- Closes the opening through which a laboratory machine's carbon filter is changed, and carries its exhaust connection.
- Datum: the exhaust's axis, 100 mm above the bench; the rear panel's outer face.
- The opening reaches 83 mm to each side, 75 mm down and 63 mm up. The panel, 2 mm steel, ends 85 mm below the axis.
- Four M4 clinch nuts in the panel take the hatch's screws: 93 mm to each side of the axis, 50 mm below and 55 mm above it.
- The machine runs on mains. The rear panel is earthed, and the hatch must be earthed to it through these screws.
- A socket is joined to the hatch's inside: steel tube, 100 mm bore, 104 mm outside, 40 mm long. A hose nipple enters it from behind.
- Two posts, 10 mm thick with M4 threads, stand inward 68 mm to each side of the axis. They hold the filter, 0.45 kg, against its stops.
- Air mustn't leak round the edge in quantity.
- A technician opens it with one hand tool. 150 a year.

Changing the filter should mean removing one thing, so the hatch carries both socket and posts: take it off, and the filter is free.

It is a flat sheet of 2 mm steel, 206 × 159 mm with 5 mm corners. It overlaps the opening by 20 mm at the sides, 13 mm at the top and 8 mm at the bottom, where the rear panel soon ends. That overlap is the seal.

The middle has a 100 mm hole, equal to the socket's bore, so the nipple slides through without a step and the socket can be welded behind it. Two 4.5 mm holes take the posts' screws, which clear the socket. Four more, 93 mm to each side of the axis, hold the hatch to the panel with M4 screws, beyond the opening.

The laser cuts everything at once. Powder coating comes after welding, so the weld is covered too. The seats of the four panel screws are masked from it: their heads bear on bare steel, and so earth the hatch.

The part in CadQuery (millimetres):

```python
"""Filter hatch."""

import cadquery as cq

SKIN = 2  # painted steel panels
SKIRT_Z = 15
FAN_X = 380
FAN_Z = 100
DUCT_W = 166
EXHAUST_D = 100
HATCH_POSTS = [(FAN_X + x, FAN_Z) for x in (-68, 68)]  # they hold the filter against its stops, with a plenum behind it
HATCH_SCREWS = [(FAN_X + x, z) for x in (-DUCT_W / 2 - 10, DUCT_W / 2 + 10) for z in (50, 155)]
CLEAR = {3: 3.4, 4: 4.5, 5: 5.5}

bottom = SKIRT_Z + 2 - FAN_Z

result = (
    cq.Workplane("XY", origin=(0, bottom, 0))
    .box(DUCT_W + 40, 76 - bottom, SKIN, centered=(True, False, False))
    .edges("|Z")
    .fillet(5)
    .faces(">Z")
    .workplane(origin=(0, 0, SKIN))
    .hole(EXHAUST_D)
    .pushPoints([(x - FAN_X, z - FAN_Z) for x, z in (*HATCH_SCREWS, *HATCH_POSTS)])
    .hole(CLEAR[4])
)
```
